At each end of a guide block, balls must turn from the loaded row into a return bore. Datum: screw axis on the block's end face; x outward, z up. Sizes in mm.
- Balls: 2.381, circulating at half the block's 83 mm/s. Rows y ±12, z −3; return bores 2.7, y ±7.8, z −3.
- Inner turn guides, separate: half-rounds, radius 0.75, 4.6 high, at y ±9.9.
- Block: M2 threads y ±9.3, z 1; locating holes 1.6 x 1.5 deep, y ±9.5, z 4.6.
- Rail: channel 25 wide, floor z −7.5, top z 2.5; ball grooves of radius 1.24 on the rows, each with a slot in its root, 0.8 wide and out to y ±13.9, for the wire.
- Ball-retaining wires: 0.4, y ±13.5, z −3, hooked over this part.
- M3 insert, 4 x 3, at y −5.8, z 3.7: grease for both rows.
- 6 mm screw through the middle.
- Room: x to 4.4, where the end wiper lies; z to 7.5.
- 2,000 a year.

Curved ball ways, grease ways and hooks in one small piece, 2,000 times a year, suit injection moulding. Acetal slides well on steel balls and resists grease.

Each turn is a 2.7 mm channel on a 2.1 mm radius, which joins row and return bore exactly. The channels open onto the block's face, so the core forms them; the separate half-rounds then close their inner sides. Scoops of 1.05 mm radius reach into the rail's grooves to lift the balls out.

Grease runs from the insert round the screw to a fork below it, then through two equal branches, so neither row is favoured. These ways are 0.5 mm wide and 1.2 deep; at the end that takes the nipple, the block closes them.

Two 1.5 mm pins line the turns up with the bores. The cap is 4.4 mm thick. Its foot clears the channel by 0.4 mm a side, and 2 mm corings thin the heavy places. Slots in the outer face take the wires' hooks.

CAD program (FreeCAD, mm):

```python
"""End cap. Turns the balls of both circuits from the raceway into the return bore, and leads the grease to both; at the end that takes the nipple, the block's end face closes its ways."""

import FreeCAD as App
import Part
from FreeCAD import Vector
from math import cos, radians, sin, sqrt, tan

CLEAR = {1.6: 1.8, 2: 2.2, 2.5: 2.9, 3: 3.4}
DRAFT = 1
SIDES = (-1, 1)
BALL_Y, BALL_Z = 12, -3
TURN_R, RETURN_D = 2.1, 2.7
TURN_Y = BALL_Y - TURN_R
RETURN_Y = TURN_Y - TURN_R
BLOCK_BOTTOM = -7
CAP_SCREWS = [(s * 9.3, 1) for s in SIDES]
CAP_PINS = [(s * 9.5, 4.6) for s in SIDES]
CAP_PIN_D = 1.5
CAP_PIN_L = 1.2
SCREW_WAY_D = 7.2
CAP_T, CAP_TOP, CAP_W, CAP_FOOT_W, WING_Z, CAP_CHAMFER = 4.4, 7.2, 26.6, 24.2, 2.9, 0.7
SCOOP_R, SCOOP_START = 1.05, 1.8
CAP_CORINGS, CAP_CORING_DEPTH = [(0, -5.3, 11, 1.4), (-10.9, 4.8, 2.6, 2.6), (8, 4.8, 8.4, 2.6), (-5.9, 0, 2.6, 1.8), (5.9, 0.8, 2.6, 3.4)], 2  # y, z, width, height
PORT, INSERT_D, INSERT_L = (-5.8, 3.7), 4, 3
PORT_D = 3.2
FEED_R, BRANCH_Z, GREASE_W, GREASE_DEPTH = 4.7, -5.9, 0.5, 1.2
GUIDE_R, GUIDE_H, GUIDE_PLAY = TURN_R - RETURN_D / 2, 4.6, 0.05  # each end stands 0.95 deep in its socket
GATE_T, GATE_W, GATE_ROOM = 0.4, 0.6, 0.6  # the guide's gate stub hangs in a notch
WIRE_D, WIRE_Y, WIRE_BEND_R, WIRE_BEND, WIRE_LEG, WIRE_ROOM = 0.4, 13.5, 0.8, 115, 0.8, 0.1
WIRE_BEND_X = CAP_T - WIRE_ROOM - WIRE_D / 2 - WIRE_BEND_R  # from the block's end
X_AXIS = Vector(1, 0, 0)


def closed_wire(runs):
    """A wire from runs of points: two for a line, three for an arc."""
    return Part.Wire([(Part.Arc(*run) if len(run) == 3 else Part.LineSegment(*run)).toShape() for run in runs])


def hole(shape, places, d, depth, x=0):
    """Sinks a flat hole at each place (y, z), from x along the axis."""
    for y, z in places:
        shape = shape.cut(Part.makeCylinder(d / 2, depth, Vector(x, y, z), X_AXIS))
    return shape


def mirrored(half, x):
    """A closed outline at x from the runs of its +y half."""
    other = [[(-y, z) for y, z in reversed(run)] for run in reversed(half)]
    top = [half[-1][-1], other[0][0]]
    bottom = [other[-1][-1], half[0][0]]
    return closed_wire([[Vector(x, y, z) for y, z in run] for run in [*half, top, *other, bottom]])


def cap_outline(x, inset):
    """The cap's end view: a foot in the rail's channel, and two wings over its lips."""
    c = CAP_CHAMFER - (2 - sqrt(2)) * inset
    foot, wing = CAP_FOOT_W / 2 - inset, CAP_W / 2 - inset
    bottom, wing_z, top = BLOCK_BOTTOM + inset, WING_Z + inset, CAP_TOP - inset
    # the scoop, and the rib on it
    r = SCOOP_R - inset
    rib, h = WIRE_Y - WIRE_D / 2 - inset, (WIRE_D + WIRE_ROOM) / 2 - inset
    m = r * sqrt(0.5)
    rise = sqrt(r**2 - (foot - BALL_Y) ** 2)
    root = BALL_Y + sqrt(r**2 - h**2)
    return mirrored([
        [(foot - c, bottom), (foot, bottom + c)],
        [(foot, bottom + c), (foot, BALL_Z - rise)],
        [(foot, BALL_Z - rise), (BALL_Y + m, BALL_Z - m), (root, BALL_Z - h)],
        [(root, BALL_Z - h), (rib, BALL_Z - h)],
        [(rib, BALL_Z - h), (rib, BALL_Z + h)],
        [(rib, BALL_Z + h), (root, BALL_Z + h)],
        [(root, BALL_Z + h), (BALL_Y + m, BALL_Z + m), (foot, BALL_Z + rise)],
        [(foot, BALL_Z + rise), (foot, wing_z)],
        [(foot, wing_z), (wing, wing_z)],
        [(wing, wing_z), (wing, top - c)],
        [(wing, top - c), (wing - c, top)],
    ], x)


def end_cap_body():
    """A scoop on each side reaches into the rail's raceway; the retaining wire lies on its rib."""
    body = Part.makeLoft([cap_outline(0, 0), cap_outline(CAP_T, CAP_T * tan(radians(DRAFT)))], True, True)
    for y, z, w, h in CAP_CORINGS:
        coring = Part.makeBox(CAP_CORING_DEPTH, w, h, Vector(CAP_T - CAP_CORING_DEPTH, y - w / 2, z - h / 2))
        corners = [e for e in coring.Edges if e.BoundBox.XLength > CAP_CORING_DEPTH / 2]
        body = body.cut(coring.makeFillet(0.5, corners))
    body = hole(body, [PORT], INSERT_D, INSERT_L, CAP_T - INSERT_L)
    slot = hook_slot()
    body = body.cut(slot)
    return body.cut(slot.mirror(Vector(0, 0, 0), Vector(0, 1, 0)))


def hook_slot():
    """The room in the cap's outer face for the wire's hook, seen from above. Its floor falls inward, so that the hook snaps over it."""
    def polar(length, angle):
        return Vector(length * cos(radians(angle)), length * sin(radians(angle)), 0)

    half_h = WIRE_D / 2 + WIRE_ROOM
    z = BALL_Z - half_h
    center, r = Vector(WIRE_BEND_X, WIRE_Y - WIRE_BEND_R, z), WIRE_BEND_R - WIRE_D / 2
    start, middle, bend = [center + polar(r, 90 - a) for a in (0, WIRE_BEND / 2, WIRE_BEND)]
    leg = bend + polar(WIRE_LEG + WIRE_ROOM, -WIRE_BEND)
    end = Vector(CAP_T, leg.y + (CAP_T - leg.x) * tan(radians(90 - WIRE_BEND)), z)
    floor = Part.Arc(start, middle, bend).toShape()
    rest = Part.makePolygon([bend, leg, end, Vector(CAP_T, WIRE_Y, z), Vector(WIRE_BEND_X, WIRE_Y, z), start])
    return Part.Face(Part.Wire([floor, *rest.Edges])).extrude(Vector(0, 0, 2 * half_h))


def straight_way(a, b):
    """A slot with round ends about a and b."""
    along = (b - a).normalize() * (GREASE_W / 2)
    side = X_AXIS.cross(along)
    return closed_wire([
        [a - side, b - side],
        [b - side, b + along, b + side],
        [b + side, a + side],
        [a + side, a - along, a - side],
    ])


def grease_ways():
    """One feed runs from the port round the screw to a fork under it; from there two equal branches rise into the two ball turns."""
    port = Vector(0, *PORT)
    inlet = Vector(0, *PORT).normalize() * FEED_R
    w = GREASE_W / 2
    out = inlet * (w / FEED_R)
    back = out.cross(X_AXIS)
    outer, inner = FEED_R + w, FEED_R - w
    feed = closed_wire([
        [inlet + out, Vector(0, -outer, 0), Vector(0, 0, -outer)],
        [Vector(0, 0, -outer), Vector(0, w, -FEED_R), Vector(0, 0, -inner)],
        [Vector(0, 0, -inner), Vector(0, -inner, 0), inlet - out],
        [inlet - out, inlet + back, inlet + out],
    ])
    runs = [
        (port, inlet),
        (Vector(0, 0, -FEED_R), Vector(0, 0, BRANCH_Z)),
        (Vector(0, -RETURN_Y, BRANCH_Z), Vector(0, RETURN_Y, BRANCH_Z)),
        *[(Vector(0, s * RETURN_Y, BRANCH_Z), Vector(0, s * RETURN_Y, BALL_Z)) for s in SIDES],
    ]
    return [feed, *[straight_way(a, b) for a, b in runs]]


r = RETURN_D / 2
turn_section = closed_wire([
    [Vector(0, 0, -r), Vector(TURN_R, 0, -r)],
    [Vector(TURN_R, 0, -r), Vector(TURN_R + r, 0, 0), Vector(TURN_R, 0, r)],
    [Vector(TURN_R, 0, r), Vector(0, 0, r)],
    [Vector(0, 0, r), Vector(0, 0, -r)],
])
turn = Part.Face(turn_section).revolve(Vector(0, 0, 0), Vector(0, 0, 1), 360)

cap = end_cap_body()
for s in SIDES:
    y = s * TURN_Y
    cap = cap.cut(turn.translated(Vector(0, y, BALL_Z)))
    guide_h = GUIDE_H + 2 * GUIDE_PLAY
    cap = cap.cut(Part.makeCylinder(GUIDE_R + GUIDE_PLAY, guide_h, Vector(0, y, BALL_Z - guide_h / 2)))
    gate_t, gate_w, gate_h = 2 * (GATE_T + GUIDE_PLAY), GATE_W + 2 * GUIDE_PLAY, GUIDE_H / 2 + GATE_ROOM
    cap = cap.cut(Part.makeBox(gate_t, gate_w, gate_h, Vector(-gate_t / 2, y - gate_w / 2, BALL_Z - gate_h)))
for s in SIDES:
    y, h = s * (CAP_FOOT_W / 2 + 0.9), RETURN_D + 0.4
    cap = cap.cut(Part.makeBox(2 * SCOOP_START, 2, h, Vector(-SCOOP_START, y - 1, BALL_Z - h / 2)))
for way in grease_ways():
    cap = cap.cut(Part.Face(way).extrude(Vector(GREASE_DEPTH, 0, 0)))
cap = hole(cap, [PORT], PORT_D, CAP_T)
cap = hole(cap, [(0, 0)], SCREW_WAY_D, CAP_T)
cap = hole(cap, CAP_SCREWS, CLEAR[2], CAP_T)
for y, z in CAP_PINS:
    cap = cap.fuse(Part.makeCylinder(CAP_PIN_D / 2, CAP_PIN_L, Vector(-CAP_PIN_L, y, z), X_AXIS))
cap = cap.removeSplitter()
cap = cap.makeChamfer(0.2, [e for e in cap.Edges if e.CenterOfMass.x < 0.01 - CAP_PIN_L])

result = cap
Part.show(result)
```
